A robot carriage runs in front of a cabinet while its belt and cables run inside. One bracket links them through a slot. Origin: carriage's middle, panel's front face, deck; y rearward.
- Carriage: underside z 16, M3 screws from above at x ±7, y -10. A rail block fills the space before y -13.
- The panel is 2 mm thick; the slot under it is 10 mm high.
- Belt: 9 mm wide, centred at z 15, front face y 22.65. A bar clamps it by M3 screws at x ±9, z 24.5. Pull: 1.1 N m / 9.55 mm = 115 N.
- An energy chain's end is screwed on at x -6, y 12.5, z 67.5, in a channel (y 2.5 to 19, z 30 to 85) open to the rear. Uprights begin at y 30.
- Rubber stops at y 14, 10 mm high, with near sides at x ±565, must end the travel at ±550.
- Leads up to 4 mm thick come out of the chain's end toward +x and go on through the slot to the carriage.
- The travel motor's mount, with the motor on it, begins at x 558 (y 4 to 62, from z 30 up).
- Build rate: 60 a year.

The bracket has to pass under the panel, rise to the belt and then reach forward into the chain's channel. It is milled in one piece from 6061-T6 and anodised.

Through the slot it is a strip 4.5 mm thick, 1.5 mm above the deck and 4 mm below the panel. The strip is 15 mm wide, from x -15 to 0, and leaves the right side to the leads. Its left edge meets one rubber stop at -550 mm; a lug 4 mm thick, from y 10 rearward, reaches out to x 15 and meets the other at +550 mm. The belt's pull bends the strip by 115 N x 29 mm / 169 mm³ = 20 MPa, which is slight. A stop, 20 mm behind the post, would have to push with 240 MPa x 169 mm³ / 20 mm = 2 kN to bend it for good.

At the front a post 6.8 mm thick, and 6.3 mm to the right of the strip, takes the carriage's screws in threads 8 mm deep. At the back a wall 7.65 mm thick gives the belt a flat face to be clamped against.

Above that wall only a blade 2.65 mm thick goes on. It passes 1 mm behind the channel and well clear of the uprights, and ends in a 3 mm shelf that carries the chain's end.

The leads have their own way inside the 30 mm. Tied along the side of a bracket of full width, a 4 mm lead would stand out to x 19, but at +550 mm the stop comes to x 15 and the motor's mount to x 8, and they would crush it. So the strip, the wall and the blade end at x 0 on the right. The leads are two of 4 mm, one of 3 mm, one of 2 mm and some thin cores. Side by side they don't fit into the 11 mm between the channel and the uprights; two deep they reach x 6.4, which leaves 1.6 mm to the mount when the lug touches the stop. A hard hit can squeeze the rubber by more than that, and the mount then nips the leads; after one they must be looked over.

Nor could a 4 mm lead turn down beside a chain's end at x -6, which would reach x 3 and leave 5 mm to the mount: it needs a bend of about 4 x 4 mm = 16 mm. So the chain's screw sits 21 mm further left, at x -27, on a wing of the blade that reaches out to x -36 above the wall. The blade's top right corner, shelf included, is rounded to 18 mm, and its edges are broken by 0.5 mm. The leads turn down over that corner and go down beside the blade, forward over the belt and the lug, and through the slot. Once past the stop they swing right, round the post's corner, which is rounded to 5 mm. They are drawn snug and tied to the chain's end and to the strip.

Two things are asked of the neighbours' designers. The chain's fixed end moves 21 mm left too, so that the chain keeps its length. The belt's bar lies from x -18 to 0, with its screws at x -11.5 and -3.5 and six grooves from x -16.5 to -1.5; it reaches 3 mm past the wall on the left, behind the stop. Five teeth lie between the bar and the wall and share the pull, 115 N / 5 = 23 N each; the sixth has no wall behind it and isn't counted.

CAD program (CadQuery, mm):

```python
"""Tongue. Reaches under the front panels to the belt; its blade drives the energy chain. Here z = 0 lies 23 mm below the deck."""

import math
import cadquery as cq
from cadquery.selectors import NearestToPointSelector

DECK = 23
BLOCK_H = 16
BELT_Y = 33
BELT_PITCH, BELT_LAND, BELT_T, TRAVEL_TEETH = 3, 0.38, 1.18, 20
TONGUE_W = 30
TONGUE_Y = -10
TONGUE_Z = 24.5
EDGE, WING_X, LUG_Y = 0, -36, 10  # right edge, beside the leads; left end, under the chain's end; front of the stop's lug
LEAD_BEND = 18
BELT_SCREW_Z = 47.5
TRAY_T = 1.5
TRAY_Y = (2.5, 19)
TRAY_Z = (53, 108)
CHAIN_R = 18
CHAIN_Y = 11.5
CHAIN_X = (-1, -27)
CHAIN_Z = [TRAY_Z[0] + TRAY_T + k * 2 * CHAIN_R for k in (0, 1)]
TRAVEL_R = TRAVEL_TEETH * BELT_PITCH / (2 * math.pi) - BELT_LAND
CARRIAGE_Z = DECK + BLOCK_H
COARSE = {2: 0.4, 2.5: 0.45, 3: 0.5, 4: 0.7, 5: 0.8, 6: 1}
CLEAR = {2.5: 2.9, 3: 3.4, 4: 4.5, 5: 5.5, 6: 6.6}


def tap(body, plane, places, d, depth):
    """A blind thread over its deeper core hole."""
    body = body.copyWorkplane(plane).pushPoints(places).hole(d, depth)
    return body.copyWorkplane(plane).pushPoints(places).hole(d - COARSE[d], depth + 3 * COARSE[d])


CHAIN_END = (CHAIN_X[1], CHAIN_Y + 1)
TONGUE_SEATS = [(x, TONGUE_Y) for x in (-7, 7)]
BELT_SEATS = [(x, BELT_SCREW_Z) for x in (-11.5, -3.5)]

run, blade, top = BELT_Y - TRAVEL_R - BELT_T, TRAY_Y[1] + 1, CHAIN_Z[1]

foot = (
    cq.Workplane("YZ", origin=(-TONGUE_W / 2, 0, 0))
    .polyline([
        (TONGUE_Y - 2.8, TONGUE_Z), (run, TONGUE_Z), (run, 51), (15, 51),
        (15, 29), (TONGUE_Y + 4, 29), (TONGUE_Y + 4, CARRIAGE_Z), (TONGUE_Y - 2.8, CARRIAGE_Z),
    ])
    .close()
    .extrude(TONGUE_W)
    .edges(NearestToPointSelector((0, 15, 29)) + NearestToPointSelector((0, TONGUE_Y + 4, 29)))
    .fillet(4.2)
)

# The leads' way, cut 0.5 past the fillets; the lug that stays below it meets the stop
way = (
    cq.Workplane("YZ", origin=(EDGE, 0, 0))
    .polyline([
        (TONGUE_Y + 3.5, DECK), (LUG_Y, DECK), (LUG_Y, TONGUE_Z + 4),
        (run + 1, TONGUE_Z + 4), (run + 1, 52), (TONGUE_Y + 3.5, 52),
    ])
    .close()
    .extrude(TONGUE_W)
)
foot = (
    foot.cut(way)
    .edges(NearestToPointSelector((TONGUE_W / 2, TONGUE_Y + 3.5, (TONGUE_Z + CARRIAGE_Z) / 2)))
    .fillet(5)
)

# Drawn 1 too large at the top and the sides, and trimmed to the outline below
blade_x = (WING_X + EDGE) / 2
arm = (
    cq.Workplane("YZ", origin=(WING_X - 1, 0, 0))
    .polyline([
        (run, 50), (run, top + 1), (8.5, top + 1), (8.5, top - 3),
        (blade, top - 3), (blade, 51), (15, 51), (15, 50),
    ])
    .close()
    .extrude(EDGE - WING_X + 2)
    .edges(NearestToPointSelector((blade_x, blade, top - 3)))
    .fillet(4.2)
    .edges(NearestToPointSelector((blade_x, blade, 51)))
    .fillet(2.2)
)

# From the front: a wing carries the chain's end, and the leads turn down over the round corner (break its edges 0.5)
outline = (
    cq.Workplane("XZ", origin=(0, run + 1, 0))
    .polyline([
        (-TONGUE_W / 2, 49), (EDGE, 49), (EDGE, top),
        (WING_X, top), (WING_X, 58), (-TONGUE_W / 2, 58),
    ])
    .close()
    .extrude(run)
    .edges(NearestToPointSelector((EDGE, run / 2, top)))
    .fillet(LEAD_BEND)
    .edges(NearestToPointSelector((-TONGUE_W / 2, run / 2, 58)))
    .fillet(4.2)
)

tongue = foot.union(arm.intersect(outline))
tongue = (
    tongue.copyWorkplane(cq.Workplane("XY", origin=(0, 0, top)))
    .pushPoints([CHAIN_END])
    .hole(CLEAR[3], 3)
)
tongue = tap(tongue, cq.Workplane("XY", origin=(0, 0, CARRIAGE_Z)), TONGUE_SEATS, 3, 8)
tongue = (
    tongue.copyWorkplane(cq.Workplane("XZ", origin=(0, 15, 0)))
    .pushPoints(BELT_SEATS)
    .hole(CLEAR[3], 10)
)

result = tongue
```
